Two thin plastic half shells of a drone's fuselage butt together along the keel. Something has to join them from inside, from the belly opening at y 280 to y 628, where the next joint piece begins (y aft, in mm).

- The shells are 1.5 thick. Each half slopes up from the seam by about 3 degrees before it curves away, so the inside is a shallow V.
- The keel also rises by about 40 over this length, along a gentle curve.
- The joint passes an estimated 12 N per mm of its length in shear in hard manoeuvres.
- Frames cross at y 333 and 628 and will be notched to suit.
- It is bonded in with a tough, elastic adhesive and never removed.
- Yearly need: 60.

A flat strip would touch the V only at its edges and leave a gap of more than half a millimetre at the seam. Sintered PA12 takes the shells' exact inner shape, lengthwise curve included, with no tool.

The strip is 24 mm wide, so each shell gets a 12 mm bond. At 12 N/mm the adhesive sees 1 MPa in shear, which an elastic adhesive can carry. At 1.5 mm it is as thick as the shells, and the same load gives 8 MPa in the nylon.

Its outer face lies 0.15 mm inside the shells. That sets an even bond line along the whole length. Each end stops 0.2 mm short, so it touches neither the belly opening's edge nor the next strip.

The model, in CadQuery:

```python
"""Middle keel strip."""

import math
import cadquery as cq


SEAM = 0.2
SHELL = 1.5
FUSELAGE = dict(nose=-532, point=1500, draft=3, rows=[
    (-532, 0, 364, 364, 364, 2.0, 2.0),
    (-495, 55, 311, 415, 367, 2.0, 2.0),
    (-385, 93, 282, 471, 390, 2.2, 2.3),
    (-200, 117, 268, 511, 434, 2.3, 2.7),
    (0, 124, 266, 527, 472, 2.4, 2.9),
    (160, 122, 268, 529, 478, 2.4, 2.9),
    (330, 111, 280, 509, 459, 2.4, 2.7),
    (580, 79, 311, 467, 412, 2.3, 2.4),
    (800, 59, 336, 450, 398, 2.2, 2.2),
    (1020, 49, 352, 451, 402, 2.2, 2.2),
    (1240, 42, 368, 451, 409, 2.5, 2.5)])
HATCH_END = 628
PAN = dict(rear=280)  # belly hatch
STRIP = dict(wide=24, thick=1.5, bond=0.15)  # laps the shells' seam from inside


def bisect(values, v):
    """How many of the rising values are not above v."""
    return sum(value <= v for value in values)


def run_along(points):
    """The length of a polyline up to each of its points."""
    run = [0.0]
    for a, b in zip(points, points[1:]):
        run.append(run[-1] + math.dist(a, b))
    return run


def hull_turn(hull, y):
    """The run along a hull, in a measure that keeps its ends round."""
    return math.acos(1 - 2 * (y - hull["nose"]) / (hull["point"] - hull["nose"]))


def hull_row(hull, y):
    """Half width, bottom, top, widest line and fullness at y, on cubic splines through the rows."""
    knots = [hull_turn(hull, row[0]) for row in hull["rows"]]
    k = min(bisect(knots, hull_turn(hull, y)), len(knots) - 1) - 1
    step = knots[k + 1] - knots[k]
    t, row = (hull_turn(hull, y) - knots[k]) / step, []
    for v in list(zip(*hull["rows"]))[1:]:
        bend = [0.0] * len(v)
        for i in 20 * list(range(1, len(v) - 1)):
            a, b = knots[i] - knots[i - 1], knots[i + 1] - knots[i]
            bend[i] = (6 * ((v[i + 1] - v[i]) / b - (v[i] - v[i - 1]) / a) - a * bend[i - 1] - b * bend[i + 1]) / (2 * (a + b))
        row.append(v[k] * (1 - t) + v[k + 1] * t - step ** 2 * t * (1 - t) * ((2 - t) * bend[k] + (1 + t) * bend[k + 1]) / 6)
    return row


def hull_quarter(hull, y, up, count=8):
    """Points (x, z) and normals of a section, evenly from the keel or crown to the widest line. It leans in by the draft."""
    half, bottom, top, mid, above, below = hull_row(hull, y)
    high, power = (top - mid, above) if up > 0 else (mid - bottom, below)
    fine = []
    for k in range(401):
        s, c = math.sin(k * math.pi / 800), abs(math.cos(k * math.pi / 800))
        r = (s ** power + c ** power) ** (-1 / power)
        fine.append((half * r * s, mid + up * r * c * (high - math.tan(math.radians(hull["draft"])) * half * r * s)))
    run, points = run_along(fine), []
    for k in range(count + 1):
        i = min(bisect(run, run[-1] * k / count), 400) - 1
        (x0, z0), (x1, z1), step = fine[i], fine[i + 1], run[i + 1] - run[i]
        t = (run[-1] * k / count - run[i]) / step
        normal = (1, 0) if k == count else (up * (z0 - z1) / step, up * (x1 - x0) / step)
        points.append((x0 + t * (x1 - x0), z0 + t * (z1 - z0), *normal))
    return points


def hull_edge(hull, y, up, inset=0.0):
    """A quarter of the section at y, inset square to the skin."""
    points, normals = [], []
    for (x, z, nx, nz), (xa, za, *_) in zip(hull_quarter(hull, y, up), hull_quarter(hull, y - 0.05, up)):
        slope = ((x - xa) * nx + (z - za) * nz) / 0.05
        step = inset * math.hypot(1, slope)
        points.append(cq.Vector(x - nx * step, y, z - nz * step) if points else cq.Vector(0, y, z - step / nz))
        normals.append(cq.Vector(up * nz, 0, -up * nx))
    pace = sum((b - a).Length for a, b in zip(points, points[1:])) / (len(points) - 1)
    return cq.Edge.makeSpline(points, tangents=[normals[0] * pace, normals[-1] * pace],
                              parameters=[float(k) for k in range(len(points))], scale=False)


def hull_wire(hull, y, inset=0.0):
    upper, lower = (hull_edge(hull, y, up, inset) for up in (1, -1))
    return cq.Wire.assembleEdges([upper, lower, lower.mirror("YZ"), upper.mirror("YZ")])


def hull_stations(hull, y0, y1):
    """Where a loft takes its sections: evenly along the outline."""
    fine = [y0 + (y1 - y0) * (1 - math.cos(k * math.pi / 60)) / 2 for k in range(61)]
    run = run_along([(y, hull_row(hull, y)[0]) for y in fine])
    count = max(round((hull_turn(hull, y1) - hull_turn(hull, y0)) / 0.06), 4)
    stations = [y0]
    for k in range(1, count):
        i = bisect(run, run[-1] * k / count) - 1
        stations.append(fine[i] + (fine[i + 1] - fine[i]) * (run[-1] * k / count - run[i]) / (run[i + 1] - run[i]))
    return stations + [y1]


def hull_body(hull, y0, y1, inset=0.0):
    return cq.Solid.makeLoft([hull_wire(hull, y, inset) for y in hull_stations(hull, y0, y1)])


y0, y1 = PAN["rear"], HATCH_END
outer = hull_body(FUSELAGE, y0 - 5, y1 + 5, SHELL + STRIP["bond"])
inner = hull_body(FUSELAGE, y0 - 5, y1 + 5, SHELL + STRIP["bond"] + STRIP["thick"])

result = (
    cq.Workplane("XY", origin=(0, y0 + SEAM, 200))
    .box(STRIP["wide"], y1 - y0 - 2 * SEAM, 200, centered=(True, False, False))
    .intersect(cq.Workplane(obj=outer))
    .cut(cq.Workplane(obj=inner))
)
```
